The cleaner's hull floods in use and must empty quickly when it is lifted out. Please design the flap that closes the four drain windows in its nose.

Datum: x from the centre line, y toward the rear from the machine's middle, z up from the floor. The flap lies in a recess, x ±65, y -194 to -156, corner radius 8 mm. The recess's face follows an arc through (y, z) = (-200, 53.7), (-176, 34.4) and (-150, 21.7), and on the centre line the hull's skin lies 2.2 mm below it. The windows are 24 × 22 mm, at x ±14 and ±42, y -183 to -161. Four vertical 3.2 mm holes at x ±15 and ±45, y -188.5, end at z 48.5 inside the hull.

In use the pump holds up to 0.03 bar of suction inside. On lifting, about 100 mm of water stands above the flap. Chlorinated water, sun. 150,000 a year.

Suction inside and water weight on lifting act in opposite directions, so a flap on the outside needs no spring: the pump pulls it shut and the water pushes it open. The face falls 12.9 mm over a window's 22 mm, so each window is 25.5 mm long on the slope, and at 0.03 bar it pulls with 24 × 25.5 × 0.003 = 1.8 N.

I press it in silicone, which stands chlorine and sun and can be hinge, seal and fastener in one piece. Four 3 mm pegs with 4.4 mm barbs pull through the hull's holes. They sit along the upper edge, so the flap hangs from there and bends just behind them.

The sheet is 2.2 mm deep, measured vertically, follows the arc and lies flush with the skin in the middle and about 1 mm deeper at the ends, with 0.5 mm of gap all round. It overlaps the windows by 4.5 mm at the lower edge and about 10 mm at the ends. A field 1 mm proud stiffens it over the windows. That field also runs across the bending line, so how far 100 mm of water opens the flap is to be tested.

CAD program (CadQuery, mm):

```python
"""Drain flap."""

import cadquery as cq

DRAIN_X, DRAIN_Y, DRAIN_R, DRAIN_T = 65, (-194, -156), 8, 2.2
DRAIN_ARC = ((-200, 51.5), (-176, 32.2), (-150, 19.5))
DRAIN_PEGS, DRAIN_PAD = [(x, -188.5) for x in (-45, -15, 15, 45)], 48.5
PEG_D, PEG_BARB = 3, 4.4


def barbed_peg(at, z0, z1):
    """A rubber peg that is pulled through a wall whose far face lies at z1."""
    return (
        cq.Workplane("XZ", origin=(*at, 0))
        .polyline([(0, z0), (PEG_D / 2, z0), (PEG_D / 2, z1), (PEG_BARB / 2, z1), (PEG_BARB / 2, z1 + 0.5), (1, z1 + 2.8), (0, z1 + 2.8)])
        .close()
        .revolve(360, (0, 0), (0, 1))
    )


def under_drain_arc(lift, edge=0.0):
    """All that lies below the drain flap's face, lifted so far, inside its outline grown by edge."""
    arc = [(y, z + lift) for y, z in DRAIN_ARC]
    below = (
        cq.Workplane("YZ", origin=(-80, 0, 0))
        .moveTo(*arc[0])
        .threePointArc(arc[1], arc[2])
        .lineTo(arc[2][0], 0)
        .lineTo(arc[0][0], 0)
        .close()
        .extrude(160)
    )
    plan = (
        cq.Workplane("XY", origin=(0, sum(DRAIN_Y) / 2, -1))
        .box(2 * (DRAIN_X + edge), DRAIN_Y[1] - DRAIN_Y[0] + 2 * edge, 71, centered=(True, True, False))
        .edges("|Z")
        .fillet(DRAIN_R + edge)
    )
    return below.intersect(plan)


pillow = under_drain_arc(1, -4.5).cut(under_drain_arc(-1, 1))
# the lower of the two broad faces
pillow = (
    pillow.faces()
    .sort(lambda f: f.Area())[-2:]
    .sort(lambda f: f.Center().z)[0]
    .edges()
    .fillet(1.4)
)

flap = under_drain_arc(DRAIN_T, -0.5).cut(under_drain_arc(0, 1)).union(pillow)
for at in DRAIN_PEGS:
    flap = flap.union(barbed_peg(at, DRAIN_PAD - 6.3, DRAIN_PAD))

result = flap
```
